The front panel of a plug-in card is held to its board near both ends, on the board's side only. A third fixing near mid-height must keep the panel square to the board and earth it to a pad there.

Datums: the panel's back, the board's component face and the height of the board's hole.

- Board screw M2.5 x 6, through a 1.6 mm board, 6.1 mm behind the panel.
- Panel screw M2.5 x 8, countersunk in a 2.5 mm panel, 27.5 mm from the board's face and 6.1 mm higher than the board screw.
- Both are driven from outside; there is no room to hold nuts.
- The panel's free edge is 36.4 mm from the board's face. Nothing may pass it.
- Seating the card takes 180 N on the panel; allow a third, 60 N, at this panel screw.
- 300 a year.

Two faces at right angles, each with one screw, suggest a slice of angle. Unequal aluminium angle, 35 x 15 x 4 mm in 6063-T6, is sawn into 14 mm pieces, then drilled and tapped. Bare metal carries the earth from panel to board.

The long leg lies on the panel and reaches past the screw at 27.5 mm, yet stops 1.4 mm short of the panel's free edge. The short leg lies on the board.

Nuts can't be held, so both holes are tapped through the 4 mm legs: 1.6 diameters of thread. The screws need a locking compound.

The 60 N push bends the short leg hardest at its screw hole, where 11.5 x 4 mm remains: 60 × 27.5 / (11.5 × 4² / 6) = 54 MPa, well within the alloy's strength.

The model, in CadQuery:

```python
"""Centre support. A slice of angle: the long leg lies on the panel, the short one on the board.

x = 0 is the board's component face and y = 0 the panel's back; z = 0 lies midway between the screws, 3.05 mm above the board's hole."""

import cadquery as cq

SUPPORT_X = 31.4
THREAD = 2.5
BOARD_T = 1.6
BOARD_X = 2.3
BOARD_Y = 2.5
PARTS_X = BOARD_X + BOARD_T
HOLE_FRONT = 3.6
PIVOT_Y = BOARD_Y + HOLE_FRONT
OFFSET = 6.1  # height of the panel screw above the board screw
SUPPORT_L, SUPPORT_D, SUPPORT_T, SUPPORT_W = 35, 15, 4, 14

result = (
    cq.Workplane("XY")
    .polyline(
        [
            (0, 0),
            (SUPPORT_L, 0),
            (SUPPORT_L, SUPPORT_T),
            (SUPPORT_T, SUPPORT_T),
            (SUPPORT_T, SUPPORT_D),
            (0, SUPPORT_D),
        ]
    )
    .close()
    .extrude(SUPPORT_W / 2, both=True)
    .copyWorkplane(cq.Workplane("XZ"))
    .pushPoints([(SUPPORT_X - PARTS_X, OFFSET / 2)])
    .hole(THREAD)
    .copyWorkplane(cq.Workplane("YZ", origin=(SUPPORT_T, 0, 0)))
    .pushPoints([(PIVOT_Y, -OFFSET / 2)])
    .hole(THREAD)
)
```
